We need the rear part of a stove's wick tube, 1,000 a year. It guides a cotton wick, 100 wide and 3 thick, up to the flame, and backs it where toothed wheels drive it.

Datum: the middle of the deck's slot, at the deck's underside. The deck is 2 thick and its slot is 103 × 5.6. A flat front plate, 85.4 wide and 0.8 thick, completes the tube. Its rear face is 1.8 in front of the datum, and it runs from 3 below to 23 above. Your part must enclose both edges of the wick.

Three wheels, at the middle and 33 to each side, turn about an axis 6.3 in front and 11 below. Their tips have a radius of 6 and must bite 0.9 into the wick. A flange edge lies 2.7 behind the datum, from 1.6 to 3.6 below. The lip sits in the flame, at about 250 °C, and fuel vapour must not leak through the tube's sides.

The wheels' tips come to 0.3 in front of the datum. A 3 mm wick bitten by 0.9 leaves 2.1, so the backing face lies 1.8 behind. With the front plate this makes a gap of 3.6, in which the wick slides freely.

I use 0.8 mm stainless 304, laser cut. Both edges are hemmed open over a spacer strip, round the wick's edges, to 101 inside. Each hem returns 6 along the front and meets the front plate, where the seam is welded tight. The outside, 102.6 × 5.2, drops into the deck's slot with 0.2 all round for its weld.

The tube is 26 high, like the front plate. Below it the back runs on as a tongue, 92 wide and 16 long. It reaches 8 past the wheels' axis, so all three wheels press against it. The flange edge is 0.1 behind and steadies it.

The part in FreeCAD (millimetres):

```python
"""Wick tube back. z = 0 is the tube's lower end, 3 below the deck's underside; +y points to the rear."""

import FreeCAD as App
import Part
from FreeCAD import Vector

FOIL = 0.8
TUBE_W, TUBE_GAP, TUBE_TOP = 101, 3.6, 112.5  # width and gap are inside; TUBE_TOP and TUBE_Z are heights above the ground under the stove
TUBE_Z = 86.5
TUBE_HEM = 6
TONGUE_W, TONGUE_L = 92, 16  # the tube's back runs on behind the wheels
TUBE_BEND_X = (TUBE_W - TUBE_GAP) / 2

r_in = TUBE_GAP / 2
r_out = r_in + FOIL
hem_x = TUBE_BEND_X - TUBE_HEM


def line(x1, y1, x2, y2):
    return Part.LineSegment(Vector(x1, y1, 0), Vector(x2, y2, 0)).toShape()


def bend(side, y):
    """Half circle from y to -y around the bend's centre, bulging to the given side."""
    x = side * TUBE_BEND_X
    return Part.Arc(Vector(x, y, 0), Vector(x + side * abs(y), 0, 0), Vector(x, -y, 0)).toShape()


profile = Part.Wire([
    line(-TUBE_BEND_X, r_out, TUBE_BEND_X, r_out),
    bend(1, r_out),
    line(TUBE_BEND_X, -r_out, hem_x, -r_out),
    line(hem_x, -r_out, hem_x, -r_in),
    line(hem_x, -r_in, TUBE_BEND_X, -r_in),
    bend(1, -r_in),
    line(TUBE_BEND_X, r_in, -TUBE_BEND_X, r_in),
    bend(-1, r_in),
    line(-TUBE_BEND_X, -r_in, -hem_x, -r_in),
    line(-hem_x, -r_in, -hem_x, -r_out),
    line(-hem_x, -r_out, -TUBE_BEND_X, -r_out),
    bend(-1, -r_out),
])
tube = Part.Face(profile).extrude(Vector(0, 0, TUBE_TOP - TUBE_Z))
tongue = Part.makeBox(TONGUE_W, FOIL, TONGUE_L, Vector(-TONGUE_W / 2, r_in, -TONGUE_L))
tube = tube.fuse(tongue).removeSplitter()

result = tube
Part.show(result)
```
